Between a robot's elbow joint and its forearm the structure turns through 90°. Both neighbours are 117 mm across, and their shoulders lie 72.5 mm from the point where the two axes cross. Each enters with a 106 mm spigot, 11.5 mm long, sealed by an O-ring and held by ten radial M4 countersunk screws 6 mm from the shoulder, one of them 7° out of step; a rubber band 2 mm thick, in a seat 1.5 mm deep and 12 mm wide, covers the heads. A wire bundle passes through and twists. The forearm loads the piece with 150 N m, and with 369 N m in a collision. It hangs far out on the arm, so mass counts. 4,000 are made a year.

A hollow quarter turn with tight ends can't be cored in metal. Behind each mouth the room widens from the 106 mm bore to about 109, and the two arms meet at a right angle. A sand core solves both, and gravity casting in A356 in a metal mould suits 4,000 a year.

With only 72.5 mm to each face, the bend's centre line has a 61 mm radius, which leaves 2.5 mm at the inner corner. Half way round, the section shrinks from 117 to 108.4 mm, which flattens the back. The wall is 4 mm in the turn, but each band seat runs 0.5 mm into it, and there only 2.5 mm is left.

Half way round, the section modulus is about 33,000 mm³, so a collision gives 369,000/33,000 = 11 MPa. The thin rings at the band seats' ends, 114 mm outside and 109 mm inside, are weaker: about 23,900 mm³, and 369,000/23,900 = 15.4 MPa. Even five times that in the sharp inner corner, 77 MPa, is about half the yield strength of A356 in the T6 temper, which the castings must have.

The mouths are cast 1.5 mm small in radius and bored out. Band seats and countersinks are cut after casting, and the outside is powder coated.

The model, in build123d:

```python
"""Elbow bend."""

import math
from functools import cache
from build123d import *

UPPER_ARM_SIDE = 176  # the upper arm's and the forearm's distances beside the base joint's axis
FOREARM_SIDE = 39
RATIO, EFFICIENCY = 101, 0.65  # 200 and 202 teeth, the ring turns
VOLTS = 48
CLEAR = {2: 2.4, 3: 3.4, 4: 4.5, 5: 5.5, 6: 6.6, 8: 8.5}
SUNK_HEAD = 2.24  # ISO 10642, times the thread
SUNK = 0.3  # countersunk heads lie this far under their face
PLAY = 0.025  # a side, off a spigot
FIT = 0.01  # a side: a bearing's or an encoder's ring is this loose where it slides or is bonded
LEAD = 0.5  # lead-in chamfer
BAND = 1.5
INDEX = 7  # one screw of each seam stands this many degrees out of step, so that the seam closes one way only
GEAR_LAND, NOSE_RELIEF = 6, 0.2  # the gear's seat takes its brim and this much of its race; the X-ring's bore before it is wider
BEARING_WIDE, TUBE_BEARING_WIDE, SEAL_WIDE = 7, 4, 4
FRONT_SINK = 3.5  # the front bearing lies this deep, under the snap ring that takes the wave generator's thrust toward the cap
SNAP_THICK = 1.5
SNAP_PLAY = 0.05
PLATE_LIP, BEARING_SPRING = 1.2, 1.5  # behind the rear bearing, which floats: the plate's lip and the wave washer's working height
TAIL_SINK = 3
SEAL_STOP = 1.5
TRACK_RELIEF = 0.1
PLATE_FLOOR, PLATE_RIM, SUPPORT, SPACER, BOARD = 4, 7.5, 5, 5, 1.6  # the stack behind the motor
WASHER, LINING, STAR = 1, 0.8, 1.5  # the brake's clutch
WAVE_SPRING = 2
FRICTION = 0.35  # of the linings on the star wheel, within a fifth
READER, READER_AIR, READER_OFFSET = 0.9, 0.4, 1.8  # an iC-MU's height, the air over it, and from its middle to the outer track
RING_HIGH = 5
RING_FACE = 1.2
MOTOR_RING_SET, OUTPUT_RING_SET = 0.6, 1
BUSH_SEAT = 2.8
LINER = 0.4  # the wall of the cable tube's PTFE liner, whose collar the bush holds down
WIDE_PAD = (50, 12)


class Sizes:
    def __init__(self, **sizes):
        vars(self).update(sizes)


HEAVY = Sizes(wire="AWG16", fuse=15, across=7.2, tie=30, tail=8.7, bridge=10, peg=4, pegs=8.4, peg_hole=3)
LIGHT = Sizes(wire="AWG22", fuse=8, across=4.4, tie=21, tail=7.1, bridge=7, peg=3.7, pegs=5, peg_hole=1.7)


def joint_size(**sizes):
    """One size of joint. Its axis is z, toward the cap; the port's axis is x; the output lies at -z."""
    j = Sizes(**sizes)
    j.seat_r = j.r - BAND
    j.nose = -j.out + j.gap
    j.gear_face = -j.out + j.flange_rise
    j.wave_z = j.gear_face + j.wave_screw + 0.7
    j.wave_top = j.wave_z + j.wave_long
    j.wave_holes_r = (j.tube[1] + j.front[0]) / 4
    j.dish_z = j.gear_face - j.flange_web
    j.race_z = j.gear_face + j.spline_long
    j.gear_seat = j.race_z + j.race_long + j.brim
    j.land_z = j.gear_seat - j.brim - GEAR_LAND
    j.nose_r = j.gear_r + NOSE_RELIEF
    j.web_top = j.gear_seat + 1 + j.web
    j.front_top = j.web_top - FRONT_SINK
    j.front_z = j.front_top - BEARING_WIDE
    j.snap_z, j.snap_top = j.front_top - SNAP_PLAY, j.front_top + SNAP_THICK + SNAP_PLAY
    j.seal_z = j.front_z - SEAL_STOP - SEAL_WIDE
    j.hub_z = j.seal_z - LEAD
    j.track_r = j.front[0] / 2 - TRACK_RELIEF
    j.stack_z = j.web_top + 1 + j.winding
    j.barrel_top = j.stack_z + j.stack + j.winding + 3.5
    j.barrel_r = j.stator_r + PLAY
    j.boss_r = j.stator_r + 4.5
    j.front_seat_r = j.front[1] / 2 + FIT
    j.plate_top = j.barrel_top + PLATE_FLOOR
    j.rear_top = j.plate_top - PLATE_LIP - BEARING_SPRING
    j.rear_z = j.rear_top - j.rear_wide
    j.bearing_spring = (sum(j.rear) / 2, j.rear[1] - 0.4)
    j.plate_r = j.post_r + 3.2
    j.clutch_z = j.plate_top + 0.5
    j.star_z = j.clutch_z + 2 * WASHER + WAVE_SPRING + LINING
    j.clip_z = j.star_z + STAR + LINING + WASHER
    j.lining_bore = j.stub + 1
    j.spring_force = 1000 * j.slip / RATIO / (2 * FRICTION * (j.lining_bore / 2 + j.lining_r) / 2)
    j.support_z = j.plate_top + PLATE_RIM
    j.deck_z = j.support_z + SUPPORT
    j.board_z = j.deck_z + SPACER
    j.board_top = j.board_z + BOARD
    j.motor_ring_z = j.board_z - READER - READER_AIR
    j.output_ring_z = j.board_top + READER + READER_AIR
    j.shaft_top = j.motor_ring_z - RING_FACE - MOTOR_RING_SET
    j.tail_z = j.shaft_top - TAIL_SINK - TUBE_BEARING_WIDE
    j.ring_seat = j.tail[0]
    j.tube_head = j.dish_z - 1.5
    j.tube_flat_z = j.output_ring_z - OUTPUT_RING_SET
    j.bush_z = j.output_ring_z + RING_HIGH + OUTPUT_RING_SET + BUSH_SEAT
    j.tube_top = j.bush_z - LINER
    j.reader_r = j.pole * j.pole_pairs / math.pi - READER_OFFSET
    j.board_flat = j.post_r - j.flat_back
    j.rated = min(j.gear_torque, math.floor(j.motor_torque * RATIO * EFFICIENCY))
    j.motor_amps = round(j.motor_torque * j.motor_rpm * math.pi / 30 / (math.sqrt(1.5) * VOLTS), 1)  # rms, in each lead
    return j


MEDIUM = joint_size(
    name="Medium", r=58.5, out=64.5, gap=1.5, seat=12, overlap=1.1, blend=4, bore_r=53, wall=4,
    seam_screw=4, seam_count=10, seam_long=10, spigot_r=46.5, flange_rise=3, flange_web=6,
    rim=35, slope=25, crown=70, tilt=6, dome=4, edge=12, post_r=48.5, flat_back=3, cap_play=0.85,
    posts={50: 25, 130: 10, -130: 10, -50: 25},
    gear=25, gear_r=55, gear_holes_r=51, gear_screw=4, gear_screw_long=30, spline_r=42.5, spline_holes_r=38.5, race_r=44.75,
    flange_screw_long=25, pitch_r=31.8, spline_long=12, race_long=21, brim=3, roller=3.5,
    wave_long=10, wave_screw=3, wave_screw_long=16, gear_grams=1310,
    web=5.5, front=(40, 52), snap_groove=53.5, seal=47, rear=(30, 42), rear_wide=7, rear_free=2.7, rear_load=50, tube=(20, 27), tail=(17, 23), tube_bore=14,
    stator_r=42.5, air_r=31.5, rotor_bore=51, stack=23, winding=5.5, stator_rim=2.2, slots=18, poles=20,
    motor_torque=2.4, motor_rpm=3300, motor_grams=(320, 140, 190), motor_wire="AWG14",
    stub=28, lining_r=19, clip=1.5, groove=26.6, pin_r=30, ring_r=20, pole=1.5, pole_pairs=32,
    plate_angles=(32, 148, 212, 328), pin_angles=(41, 221), board_angles=(90, 195, 319), board_r=51, pad=WIDE_PAD, pad_at=(-2, -33),
    sockets={"J1": (-27, 13, -85), "J2": (22, 23, -35), "J3": (27, -10.5, 0), "J4": (-11, 38, 90), "J5": (29, -23.5, 0)},
    buses={"J1": LIGHT, "J2": HEAVY}, ties=("J1",), gear_torque=140, peak=150, slip=195, speed=180)
BEND_LEG = UPPER_ARM_SIDE - FOREARM_SIDE - MEDIUM.out
BEND_RADIUS, BEND_WAIST, BEND_WALL, BEND_STOCK = 61, 4.3, 4, 1.5
UP = (Align.CENTER, Align.CENTER, Align.MIN)


def spaced(count, start=0):
    return [start + 360 * k / count for k in range(count)]


def corners(points):
    """Breaks the corners of an outline: (x, y, c) has a chamfer c, (x, y, -r) a radius r.
    Gives (x, y, radius of the arc that ends there; positive if it turns left)."""
    out = []
    for before, here, after in zip([points[-1], *points], points, [*points[1:], points[0]]):
        size = here[2] if len(here) > 2 else 0
        if not size:
            out.append((here[0], here[1], 0))
            continue
        at = Vector(here[:2])
        back, on = (Vector(before[:2]) - at).normalized(), (Vector(after[:2]) - at).normalized()
        reach = size if size > 0 else -size / math.tan(math.acos(back.dot(on)) / 2)
        start, end = at + back * reach, at + on * reach
        out += [(start.X, start.Y, 0), (end.X, end.Y, 0 if size > 0 else math.copysign(size, on.cross(back).Z))]
    return out


def outline(points, plane=Plane.XY):
    path = corners(points)
    with BuildSketch(plane) as sketch:
        with BuildLine():
            for start, end in zip([path[-1], *path], path):
                if end[2]:
                    RadiusArc(start[:2], end[:2], -end[2])
                else:
                    Line(start[:2], end[:2])
        make_face()
    return sketch.sketch


def section(points):
    """Half a section of a round piece, from (radius, z) points."""
    return outline(points, Plane.XZ)


def port_face(length):
    """A port's face on +x, with z pointing out of it."""
    return Location(Plane((length, 0, 0), x_dir=(0, 0, 1), z_dir=(1, 0, 0)))


def seam_screws(j, face=Location()):
    """Heads of the radial screws under a band, for a port whose face is z = 0."""
    first, *rest = spaced(j.seam_count, 180 / j.seam_count)
    return [face * Rot(0, 0, a) * Pos(j.seat_r - SUNK, 0, -j.seat / 2) * Rot(0, 90, 0) for a in (first + INDEX, *rest)]


@cache
def port_cut(j):
    """What is machined off a port whose face is z = 0: face, band seat, bore and countersunk holes."""
    head, hole = SUNK_HEAD * j.seam_screw / 2, CLEAR[j.seam_screw] / 2
    with BuildPart() as sink:
        revolve(section([(0, 1), (head + SUNK, 1), (head + SUNK, SUNK), (hole, hole - head), (hole, -7), (0, -7)]), Axis.Z)
    with BuildPart() as cut:
        revolve(section([(0, 3), (0, -j.seat), (j.bore_r, -j.seat), (j.bore_r, 0, LEAD), (j.seat_r, 0),
                         (j.seat_r, -j.seat), (j.r + 0.3, -j.seat), (j.r + 0.3, 3)]), Axis.Z)
        with Locations(*seam_screws(j)):
            add(sink.part)
    return cut.part


BEND_PORTS = (port_face(BEND_LEG), Pos(0, 0, -BEND_LEG) * Rot(180, 0, 0))


def bend_body(r, mouth_r, past):
    """The bend's outside or its core: a quarter turn of radius r, and two mouths that end this far past the faces (0: on them)."""
    straight = BEND_LEG - BEND_RADIUS
    with BuildPart() as body:
        for angle in range(0, 91, 15):  # its back is flattest half way round
            less = BEND_WAIST * math.sin(math.radians(2 * angle))
            turn = Pos(BEND_RADIUS, 0, -BEND_RADIUS) * Rot(0, angle, 0)
            with BuildSketch(Plane(turn * Pos(less - BEND_RADIUS, 0, 0))):
                Circle(r - less)
        loft()
        with Locations(*[face * Pos(0, 0, -straight) for face in BEND_PORTS]):
            Cylinder(mouth_r, straight + past, align=UP)
    return body.part


with BuildPart() as bend:
    add(bend_body(MEDIUM.r, MEDIUM.r, 0))
    add(bend_body(MEDIUM.r - BEND_WALL, MEDIUM.bore_r - BEND_STOCK, 0), mode=Mode.SUBTRACT)
    for face in BEND_PORTS:
        add(face * port_cut(MEDIUM), mode=Mode.SUBTRACT)

result = bend.part
```
